A belt opens a small cabinet's twin doors. This part takes the belt's turn to the right door's link, and passes it on to the gear that moves the left one. Heights are from the link's top face.

- It sits on the link, which is 4.76 mm thick and 18 wide, and turns with it on a 6 mm pin. A clip on the pin lies 11.4 up.
- Two M3 screws enter the link 31 and 41 mm from the pin.
- Swing: 92 degrees, clockwise from above. Shut, the link points to 225 degrees.
- The mating gear has 40 teeth, module 1.5, 75 mm away at -37 degrees when shut. Its face runs from 4.8 below to 2.2 above.
- A 6 mm wide 3GT belt runs from 4.2 to 10.2 up. The motor's 16-tooth pulley must be geared down 3:1.
- When shut, a 12 mm rubber buffer stops it, centred 34 mm along the 50 degree line and 16 to its left. It stands from 8.3 to 1.3 below.
- Torque: 1.5 N m, 3 at most. Dry running, 4,000 a year.

Gear, pulley and stop all turn on one pin, so they are one acetal moulding, which runs dry against its mate.

A 75 mm centre distance with 40 teeth of module 1.5 calls for 60 teeth on the full circle. The swing of 92 degrees uses 15.3 of them, so 17 are moulded. If one door jams, 3 N m puts 67 N on a tooth. By Lewis that is 67 / (7 x 1.5 x 0.42) = 15 MPa, modest for acetal.

A 3 mm web lies on the link, and the toothed rim hangs 5 mm below it beside the link. The teeth so cover the mating gear's whole face without raising the stack. A short bar of the same depth runs in from the rim and meets the buffer.

The 48-tooth pulley stands on the web up to 11 mm, just under the clip. It is a hollow ring on six 2 mm ribs, which keeps the sections thin and the ring round. Its grooves end in a radius below the belt.

The model, in CadQuery:

```python
"""Drive sector. The right sector, with the 48-tooth pulley moulded on. The pulley's grooves run out round, below the belt."""

from math import acos, asin, cos, degrees, pi, radians, sin, sqrt, tan
import cadquery as cq

DRAFT = 0.6
ROOT_R = 1
DRIVEN_PIVOT = (-120, 75)
DRIVEN_ANGLE = 225
DOOR_SWING = 92
LINK_W = 15
PIN_D = 6
MODULE, SECTOR_TEETH, SECTOR_WEB, SECTOR_RIM, SECTOR_EDGE, SECTOR_EDGE_ANGLE, SECTOR_SCREWS, BACKLASH = 1.5, 60, 3, 5, 10, 50, (31, 41), 0.25
TRANSFER_TEETH = 40
TRANSFER_R, MESH_CENTRES = MODULE * TRANSFER_TEETH / 2, MODULE * (SECTOR_TEETH + TRANSFER_TEETH) / 2
MESH_ANGLE = degrees(asin((TRANSFER_R - DRIVEN_PIVOT[1]) / MESH_CENTRES))
BELT_PITCH = 3
PULLEY_TEETH = (48, 16)
SECTOR_H, BELT_GROOVE = 11, (1.25, 1.9)
PITCH_R = [n * BELT_PITCH / (2 * pi) for n in PULLEY_TEETH]
PULLEY_R = [r - 0.38 for r in PITCH_R]


def polar(centre, radius, angle):
    return (centre[0] + radius * cos(radians(angle)), centre[1] + radius * sin(radians(angle)))


def taper(d, length, draft=DRAFT):
    """A cone that is d across at z = 0 and grows with the draft (or shrinks, if that is negative)."""
    return cq.Solid.makeCone(d / 2, d / 2 + length * tan(radians(draft)), length)


def teeth_line(teeth, first_tooth, count):
    """So many involute teeth of a gear, each with the gap before it."""
    pitch_r, step = MODULE * teeth / 2, 360 / teeth
    radii = (pitch_r - 1.25 * MODULE, pitch_r, pitch_r + MODULE)

    def involute(r):
        pressure = acos(min(pitch_r * cos(radians(20)) / r, 1))
        return tan(pressure) - pressure

    halves = [degrees((pi * MODULE - BACKLASH) / (4 * pitch_r) + involute(pitch_r) - involute(r)) for r in radii]
    line = cq.Workplane("XY").moveTo(*polar((0, 0), radii[0], first_tooth - step + halves[0]))
    for middle in (first_tooth + k * step for k in range(count)):
        rising, falling = ([polar((0, 0), r, middle + way * half) for r, half in zip(radii, halves)] for way in (-1, 1))
        line = (
            line.lineTo(*rising[0])
            .threePointArc(rising[1], rising[2])
            .lineTo(*falling[2])
            .threePointArc(falling[1], falling[0])
        )
    return line


def sector_outline(first_tooth):
    """The right sector when shut: teeth from the mesh round to the stop edge, and an arm over the link."""
    root_r, corner = MODULE * (SECTOR_TEETH / 2 - 1.25), polar((0, 0), SECTOR_EDGE, SECTOR_EDGE_ANGLE + 90)
    return (
        teeth_line(SECTOR_TEETH, first_tooth, round(DOOR_SWING * SECTOR_TEETH / 360) + 2)
        .lineTo(*polar(corner, sqrt(root_r**2 - SECTOR_EDGE**2), SECTOR_EDGE_ANGLE))
        .lineTo(*corner)
        .lineTo(0, 0)
        .lineTo(*polar((0, 0), SECTOR_SCREWS[1] + 5, DRIVEN_ANGLE))
        .close()
    )


def sector(first_tooth):
    """The web lies on the link at z = 0; the toothed rim and the stop edge hang below it."""
    rim_r = MODULE * (SECTOR_TEETH / 2 - 1.25) - 2.5
    web = (
        sector_outline(first_tooth)
        .extrude(SECTOR_WEB)
        .union(cq.Workplane("XY").circle(SECTOR_EDGE + 2).extrude(SECTOR_WEB))
        .union(
            cq.Workplane("XY")
            .pushPoints([polar((0, 0), SECTOR_SCREWS[1] / 2, DRIVEN_ANGLE)])
            .slot2D(SECTOR_SCREWS[1] + LINK_W, LINK_W, DRIVEN_ANGLE)
            .extrude(SECTOR_WEB)
        )
    )
    stop = (
        cq.Workplane("XY")
        .transformed(rotate=(0, 0, SECTOR_EDGE_ANGLE))
        .center(rim_r - 24 / 2, SECTOR_EDGE - 2.5 / 2)
        .rect(24, 2.5)
        .extrude(-SECTOR_RIM)
    )
    rim = (
        sector_outline(first_tooth)
        .extrude(-SECTOR_RIM)
        .cut(cq.Workplane("XY").circle(rim_r).extrude(-SECTOR_RIM))
        .intersect(cq.Workplane("XY").box(100, 100, 100, centered=(False, True, True)))
        .union(stop)
    )
    gear = web.union(rim).union(taper(PIN_D + 5.5, SECTOR_H, -1))

    # the roots of the boss, the rim and the stop edge
    stop_root = polar(polar((0, 0), SECTOR_EDGE - 2.5, SECTOR_EDGE_ANGLE + 90), rim_r - 24 / 2, SECTOR_EDGE_ANGLE)
    gear = (
        gear.edges("%CIRCLE")
        .filter(lambda e: abs(e.Center().z) < 0.01 and abs(e.radius() - rim_r) < 0.01)
        .add(gear.edges(cq.selectors.NearestToPointSelector((0, 0, SECTOR_WEB))))
        .add(gear.edges(cq.selectors.NearestToPointSelector((*stop_root, 0))))
        .fillet(ROOT_R)
    )
    return (
        gear.copyWorkplane(cq.Workplane("XY", origin=(0, 0, SECTOR_H)))
        .pushPoints([(0, 0)])
        .hole(PIN_D + 0.15)
        .pushPoints([polar((0, 0), r, DRIVEN_ANGLE) for r in SECTOR_SCREWS])
        .hole(3.2)
    )


depth, width = BELT_GROOVE
groove = (
    cq.Workplane("XY", origin=(2 * depth, 0, SECTOR_WEB + 0.3))
    .slot2D(4 * depth, width)
    .extrude(SECTOR_H)
    .faces("<Z")
    .edges()
    .fillet(0.8)
)
grooves = (
    cq.Workplane("XY")
    .polarArray(PULLEY_R[0] - depth, 0, 360, PULLEY_TEETH[0])
    .eachpoint(lambda loc: groove.val().moved(loc))
)
spokes = (
    cq.Workplane("XY", origin=(0, 0, SECTOR_WEB))
    .polarArray(12.5, 0, 360, 6)
    .rect(16, 2)
    .extrude(SECTOR_H - SECTOR_WEB - 2, taper=1)
)
gear = (
    sector(MESH_ANGLE - 180 / SECTOR_TEETH)
    .union(cq.Workplane("XY").circle(PULLEY_R[0] + 2).circle(PIN_D).extrude(SECTOR_WEB))
    .union(
        cq.Workplane("XY", origin=(0, 0, SECTOR_WEB))
        .circle(PULLEY_R[0])
        .circle(PULLEY_R[0] - 3.4)
        .extrude(SECTOR_H - SECTOR_WEB)
    )
    .edges("%CIRCLE")
    .filter(lambda e: abs(e.Center().z - SECTOR_WEB) < 0.01 and e.IsClosed() and e.radius() > 2 * PIN_D)
    .fillet(ROOT_R)
    .cut(grooves)
    .union(spokes)
)

result = gear
```
